- Front half of a toy robot's body; 100,000 a year; survives 850 mm drops.
- Datum: X from the midplane, Y up, Z forward, mm.
- Back half: meets at Z 24, X ±20.5, Y 103.5 to 131.5. Two 2 mm tapping screws come forward at X ±13.8, Y 116.5; their tubes' seats are at Z 32.
- Hips: posts at X ±11, Y 108 taper from Ø5.2 at Z 18.5 to Ø4.9 at their end, Z 33. A 5 x 2 O-ring round each lies on Z 28.5; squeeze it 27 %. Under the rings the hips' Ø9.6 hubs turn on the posts; their necks, 8 wide, leave through the bottom and swing from straight down to 22° outward.
- Wing: Ø4 trunnions at Y 125, Z 24, |X| 13.5 to 17.5, each with a 4 x 1 O-ring at 15.85, squeezed alike. Struts at |X| 11 to 13.5 leave through the top and stop at Z 32.4.
- Neck: Ø6.4, X 0, Z 24, through the top.
- Chest: runners 4.2 x 7 at X ±5.5 travel from Y 125 to 116; their slider's top is at Z 40.1.
- Windscreen: tongue 16 wide, Z 42 to 43.3, reaches up to Y 102.5.
- Side pods: Ø2.6 pegs, 3 long, at Y/Z 111/35 and 121.7/36.

Nearly everything here closes onto the back half along Z, so the piece is an open ABS shell moulded along Z, with 1.2 mm walls.

The roof's underside is at Z 40.3, 0.2 mm over the slider. Its two slots are 4.5 x 16 mm. A 7 mm runner has 9 mm of travel in them, so their ends are the chest's stops.

Round sockets end at Z 29.96. That leaves 1.46 mm for the hips' 2 mm cord, the 27 % asked for. Half grooves 5.46 mm across do the same for the wing's rings.

A short roof over Y 98.8 to 109.5 covers the windscreen's tongue and holds it down without a screw.

The two 4 mm screw bosses seat at Z 32. Their pilots run to 0.9 mm below the roof's surface, which thins the plastic there and limits sink. The pods' 2.75 mm holes lie across the pull, so two pairs of side pins form them.

The part in CadQuery (millimetres):

```python
"""Trunk front."""

import math
import cadquery as cq

WALL, DRAFT, FINE_DRAFT = 1.2, 1, 0.6
BOSS_D = 4
PILOT_D = 1.6
PLAY = 0.2
RING_D, CORD, LEG_CORD, SQUEEZE = 4, 1, 2, 0.27
RING_GAP, LEG_RING_GAP = (cord * (1 - SQUEEZE) for cord in (CORD, LEG_CORD))
CHEST_TRAVEL = 9
SPLIT_Z = 24
ROOF_Z = 41.5
TRUNK_X = 20.5
WAIST_Y = 103.5
COLLAR_Y = 131.5
TRUNK_SCREW = (13.8, 116.5)
TRUNK_SEAT = 32
SKIN = 0.9
FRONT_SIDE = [(102, 15), (102, 30.5), (107.5, ROOF_Z), (140, ROOF_Z), (140, 15)]
COCKPIT_X, COCKPIT_Z, COCKPIT_END, TUMBLEHOME = 15, 33.5, 109.5, 8
SCREEN_END = 98.6
SCREEN_CROWN = (0, 9, 17), [(70, 37, 36.6, 35.4), (80, 40.3, 39.8, 38.3), (90, 43.5, 43, 41.5), (100, 45.3, 44.9, 43.6), (111, 45.3, 44.9, 43.6), (122, 45, 44.6, 43.3)]
POD_HOLE_D = 2.75
POD_HOLE_X = 17
POD_PEGS = [(111, 35), (121.7, 36)]
RUNNER_AT = (5.5, 125)
RUNNER_WIDTH = 4.2
RUNNER_LENGTH = 7
NECK_D = 6.4
HIP_AT, HIP_HIGH = (11, 108), 28.5
HIP_POST = 5.2
WING_AT = (125, SPLIT_Z)
STRUT_LEG_X = (11, 13.5)
TRUNNION_END, WING_RING_X = 17.2, 15.85
SUPPORT_SIDE = [(124, 29.5), (136, 34.2)]


def block(x0, x1, y0, y1, start, end, draft=DRAFT, radius=0):
    """A box that has the given limits at start and narrows toward end by the draft."""
    sections = []
    for z, by in ((start, 0), (end, abs(end - start) * math.tan(math.radians(draft)))):
        wire = (
            cq.Workplane("XY", origin=((x0 + x1) / 2, (y0 + y1) / 2, z))
            .rect(x1 - x0 - 2 * by, y1 - y0 - 2 * by)
            .val()
        )
        sections.append(wire.fillet2D(radius - by, wire.Vertices()) if radius else wire)
    return cq.Workplane(obj=cq.Solid.makeLoft(sections, True))


def post(at, d, start, end, draft):
    """A round post or hole, d across at start."""
    length = end - start
    tip = d / 2 - length * math.tan(math.radians(draft))
    return cq.Workplane(obj=cq.Solid.makeCone(d / 2, tip, length, cq.Vector(*at, start)))


def shaft(at, d, start, end):
    """A round hole along X."""
    return cq.Workplane("YZ", origin=(start, 0, 0)).moveTo(*at).circle(d / 2).extrude(end - start)


def crown(surface, drop=0):
    """All that lies under a smooth surface, given as X places and rows of (Y, heights); from X = 0 it is symmetric."""
    places, rows = surface
    sections = []
    for y, *heights in rows:
        half = [(x, z - drop) for x, z in zip(places, heights)]
        top = [(-x, z) for x, z in half[:0:-1]] + half
        sections.append(
            cq.Workplane("XZ", origin=(0, y, 0))
            .spline(top, parameters=[x for x, _ in top])
            .lineTo(top[-1][0], -20)
            .lineTo(top[0][0], -20)
            .close()
            .val()
        )
    return cq.Workplane(obj=cq.Solid.makeLoft(sections))


def height_at(a, b, y):
    """Where the straight line through two points of a side view passes Y."""
    return a[1] + (b[1] - a[1]) * (y - a[0]) / (b[0] - a[0])


def canopy(wall=0):
    """Windscreen and cockpit as one body."""
    low, high = COCKPIT_Z - 2, 48
    base = COCKPIT_X - (wall - 0.3)
    top = base - (high - low) * math.tan(math.radians(TUMBLEHOME))
    body = (
        cq.Workplane("XZ", origin=(0, 115, 0))
        .polyline([(-base, low), (base, low), (top, high), (-top, high)])
        .close()
        .extrude(30)
        .intersect(crown(SCREEN_CROWN, wall * 1.05))
    )
    return body if wall else body.faces(">Z").edges("not(<Y or >Y)").fillet(1.6)


def front_body(wall=0):
    side = cq.Workplane("YZ", origin=(-60, 0, 0)).polyline(FRONT_SIDE).close()
    if wall:
        side = side.offset2D(-wall)
    side = side.extrude(120).edges(">Z").edges("<Y").fillet(4 - wall)
    return block(
        -TRUNK_X + wall, TRUNK_X - wall, WAIST_Y + wall, COLLAR_Y - wall,
        SPLIT_Z - bool(wall), 45, radius=2 - wall,
    ).intersect(side)


cockpit_room = canopy(WALL)
room = front_body(WALL).union(
    cockpit_room.intersect(block(-20, 20, WAIST_Y + WALL + 0.3, COCKPIT_END - WALL, 30, 50))
)

# screw boss, trunnion seat, hip socket and pod pads
inside = (
    post(TRUNK_SCREW, BOSS_D, TRUNK_SEAT, 45, -FINE_DRAFT)
    .union(block(STRUT_LEG_X[1] + 0.45, TRUNNION_END, WING_AT[0] - 3.7, WING_AT[0] + 3.7, SPLIT_Z, 45, -FINE_DRAFT))
    .union(block(WING_RING_X - 0.5, WING_RING_X + 0.5, COLLAR_Y - 3.5, COLLAR_Y - 0.5, SPLIT_Z, 45, -FINE_DRAFT))
    .union(post(HIP_AT, 8.4, HIP_HIGH + LEG_RING_GAP, 50, -FINE_DRAFT))
)
for y, z in POD_PEGS:
    inside = inside.union(block(TRUNK_X - 3.2, TRUNK_X, y - 2.5, y + 2.5, z - 2.6, 44, -FINE_DRAFT))

# openings for the hips, the wing's legs and the neck
slot_end = height_at(*SUPPORT_SIDE, COLLAR_Y - 0.15)  # the wing's stops
openings = (
    block(5.8, 17.3, WAIST_Y - 1, WAIST_Y + WALL + 0.6, HIP_HIGH + LEG_RING_GAP, SPLIT_Z - 1, -DRAFT)
    .union(block(STRUT_LEG_X[0] - 0.3, STRUT_LEG_X[1] + 0.3, COLLAR_Y - 3, COLLAR_Y + 0.6, slot_end, SPLIT_Z - 1, -DRAFT))
    .union(shaft(WING_AT, RING_D + PLAY, STRUT_LEG_X[1], TRUNNION_END + 1))
    .union(shaft(WING_AT, RING_D + 2 * RING_GAP, WING_RING_X - 0.7, WING_RING_X + 0.7))
)
neck = (
    cq.Workplane("XZ", origin=(0, COLLAR_Y + 1, 0))
    .moveTo(0, SPLIT_Z)
    .circle((NECK_D + PLAY) / 2)
    .extrude(4)
)

# runner slot, screw pilot, hip post hole, trunnion core and pod holes
slot = (
    cq.Workplane("XY", origin=(RUNNER_AT[0], RUNNER_AT[1] - CHEST_TRAVEL / 2, ROOF_Z - 2))
    .rect(RUNNER_WIDTH + 0.3, RUNNER_LENGTH + CHEST_TRAVEL)
    .extrude(3)
    .edges("|Z")
    .fillet(0.5)
)
seat_x = (STRUT_LEG_X[1] + 0.45 + TRUNNION_END) / 2
holes = (
    slot
    .union(post(TRUNK_SCREW, PILOT_D + 0.05, TRUNK_SEAT, ROOF_Z - SKIN, FINE_DRAFT))
    .union(post(HIP_AT, HIP_POST - 0.1, HIP_HIGH + 1, 45, FINE_DRAFT).intersect(room))
    .union(block(seat_x - 0.8, seat_x + 0.8, WING_AT[0] - 2.7, WING_AT[0] + 2.7, ROOF_Z + 0.1, 29, FINE_DRAFT, 0.5))
)
for at in POD_PEGS:
    holes = holes.union(shaft(at, POD_HOLE_D, POD_HOLE_X, TRUNK_X + 1))

result = (
    front_body()
    .union(canopy().intersect(block(-20, 20, SCREEN_END + 0.2, COCKPIT_END, COCKPIT_Z, 50)))
    .union(block(-COCKPIT_X, COCKPIT_X, WAIST_Y, WAIST_Y + 1, SPLIT_Z, COCKPIT_Z, -FINE_DRAFT))
    .cut(room.cut(inside.mirror("YZ", union=True)))
    .cut(cockpit_room.intersect(block(-20, 20, 90, WAIST_Y - 0.15, 30, 50)))
    .cut(openings.mirror("YZ", union=True))
    .cut(neck)
    .cut(holes.mirror("YZ", union=True))
)
```
